A telescopic column slides on flat acetal pads in the 4 mm gap between two tubes. Each pad is 76 × 20 × 2 mm. It must be adjustable from behind to leave 0.1 mm of play, with a few tenths of travel for the tubes' tolerance and for wear. We need the piece between a pad and its two set screws.

Measured along the pad from its middle:
- Two 5 mm pegs on the pad's back, at ±12, pass through to the part behind.
- At half the places, M6 screws with flat tips push at ±22.
- At the other half, M8 screws push at ±30. They are turned from the front by a 4 mm hexagon key, through 5 mm holes in the pad.

One piece should serve both kinds. A screw may press with 650 N. No lubricant, occasional damp cleaning. Yearly quantity: 1,600.

An M6 tip, at most 4.8 mm across, would press on bare acetal with at least 650 / 18 = 36 MPa and sink in over time. A metal plate spreads that push beyond the tip. It bends between the screws, so the pressure stays highest near them.

The gap sets the thickness: 4 − 2 for the pad − 0.1 of play leaves 1.9 mm. With 1.5 mm sheet, 0.4 mm remains for adjustment. Stainless 304 needs no coating that would eat into this, and it doesn't rust after cleaning. It is laser-cut flat and tumbled.

The outline is the pad's, 76 × 20 mm, so the whole back is covered. Holes of 5.5 mm at ±12 let the plate move freely along the pegs. Holes of 5 mm at ±30 pass the key, while the M8 screw still bears on the metal round them. At ±22 the plate is solid for the M6 tips, so one piece fits both places.

CAD program (CadQuery, mm):

```python
"""Pad backing."""

import cadquery as cq

PAD_L = 76
PAD_H = 20
BACKING_T = 1.5
PAD_PEG = 5
PAD_PEG_X = 12
TOP_ADJUSTER_X = 30
KEY_WAY = 5

PAD_PEGS, PAD_KEY_WAYS = ([(-x, 0), (x, 0)] for x in (PAD_PEG_X, TOP_ADJUSTER_X))


def make_pad_backing():
    """Spreads the adjusters' push over the pad."""
    return (
        cq.Workplane("XY")
        .box(PAD_L, PAD_H, BACKING_T, centered=(True, True, False))
        .edges("|Z")
        .fillet(2)
        .faces(">Z")
        .workplane(origin=(0, 0, 0))
        .pushPoints(PAD_KEY_WAYS)
        .hole(KEY_WAY)
        .pushPoints(PAD_PEGS)
        .hole(PAD_PEG + 0.5)
    )


result = make_pad_backing()
```
